- Holds the tilt gearmotor inside one arm of a stage light's yoke, with the drive belt running between plate and arm.
- Datum: tilt axis at (0, 0), x across the arm, z up it; y outward from the arm's inner face.
- Five M4 pillars end at y = 24: (-21.5, -286.4), (1.5, -286.4), (-26, -214), (26, -214), (-4, -214). They slide 3 mm in the arm to tighten the belt.
- Gearmotor on the outer side: shaft at (-5, -249.1), four M4 threads at ±11.5 and ±20 from it.
- Belt: y = 6.5 to 21.5. Screw heads on its pulley turn at up to 8.3 mm radius and reach y = 25.
- An M4 cable clip goes on the outer side at (-20, -299).
- Arm: 69 mm wide inside up to y = 18, where its lips end; beyond that its cover leaves 73 mm.
- Loads: up to 314 N of belt pull, 3.5 N m of motor torque.
- 50 a year, indoors.

The belt runs 2.5 mm from this plate and passes over the upper motor screws. Button heads, 2.2 mm high, would leave it 0.3 mm, so the gearmotor's four screws are countersunk. For M4 that means a 9 mm countersink over a 4.5 mm hole, 2.25 mm deep. A 2 mm sheet would be cut right through; 3 mm leaves 0.75 mm of straight hole.

The shaft's hole is 20 mm. The pulley's screw heads reach 1 mm into the plate's thickness and turn there with 1.7 mm to spare.

The plate is 64 mm wide, 4.5 mm clear of the arm's cover at each side, and takes in all five pillars. The cable clip screws into a clinch nut, whose head lies on the belt side.

Aluminium is stiff enough at these loads and needs no coat. Outline and plain holes are laser-cut; only the gearmotor's holes are drilled and countersunk afterwards.

The part in FreeCAD (millimetres):

```python
"""Tilt motor plate. Stands on five pillars, with the belt between it and the arm; the gearmotor's screws lie flush. Its x and y are the arm's x and z; z = 0 is its outer face, at the arm's y = 27, and z runs inward, toward the belt."""

import FreeCAD as App
import Part
from FreeCAD import Vector
from math import sin, tan

PLATE = 3
CLEAR = {3: 3.4, 4: 4.5, 5: 5.5, 6: 6.6}
CLINCH_HOLE = {2: 4.2, 3: 4.2, 4: 5.4, 5: 6.4}
GEARBOX_HOLES = [(x, y) for x in (-11.5, 11.5) for y in (-20, 20)]
TILT_MOTOR = (-5, -249.1)  # belt 635-5M
TILT_PILLARS = [(-21.5, -286.4), (1.5, -286.4), (-26, -214), (26, -214), (-4, -214)]
ARM_CLIP = (-20, -299)


def eased(points):
    """Each corner as (start, middle of its arc, end)."""
    out = []
    for k, (x, y, size) in enumerate(points):
        here = Vector(x, y, 0)
        back, on = ((Vector(*points[j % len(points)][:2], 0) - here).normalize() for j in (k - 1, k + 1))
        half = back.getAngle(on) / 2
        run = size / tan(half)
        middle = here + (back + on).normalize() * (size / sin(half) - size)
        out.append((here + back * run, middle, here + on * run))
    return out


def outline(points):
    """A face through corners (x, y, radius)."""
    corners, edges = eased(points), []
    for (a, middle, b), (following, _, _) in zip(corners, corners[1:] + corners[:1]):
        edges.append(Part.Arc(a, middle, b).toShape())
        edges.append(Part.LineSegment(b, following).toShape())
    return Part.Face(Part.Wire(edges))


def holes(d, spots):
    return [Part.makeCylinder(d / 2, PLATE + 2, Vector(x, y, -1)) for x, y in spots]


TILT_MOTOR_SCREWS = [(TILT_MOTOR[0] + x, TILT_MOTOR[1] + z) for x, z in GEARBOX_HOLES]
COUNTERSINK = 9  # for M4, ISO 10642

top, bottom = TILT_PILLARS[-1][1] + 6, ARM_CLIP[1] - 8
part = outline([(32, top, 5), (-32, top, 5), (-32, bottom, 5), (-10, bottom, 8), (9, -292, 8), (16, -245, 20), (32, -222, 8)]).extrude(Vector(0, 0, PLATE))
part = part.cut(holes(CLEAR[4], TILT_PILLARS + TILT_MOTOR_SCREWS))
sink = (COUNTERSINK - CLEAR[4]) / 2
part = part.cut([Part.makeCone(CLEAR[4] / 2, COUNTERSINK / 2, sink, Vector(x, y, PLATE - sink)) for x, y in TILT_MOTOR_SCREWS])
part = part.cut(holes(20, [TILT_MOTOR]) + holes(CLINCH_HOLE[4], [ARM_CLIP]))

result = part.removeSplitter()
Part.show(result)
```
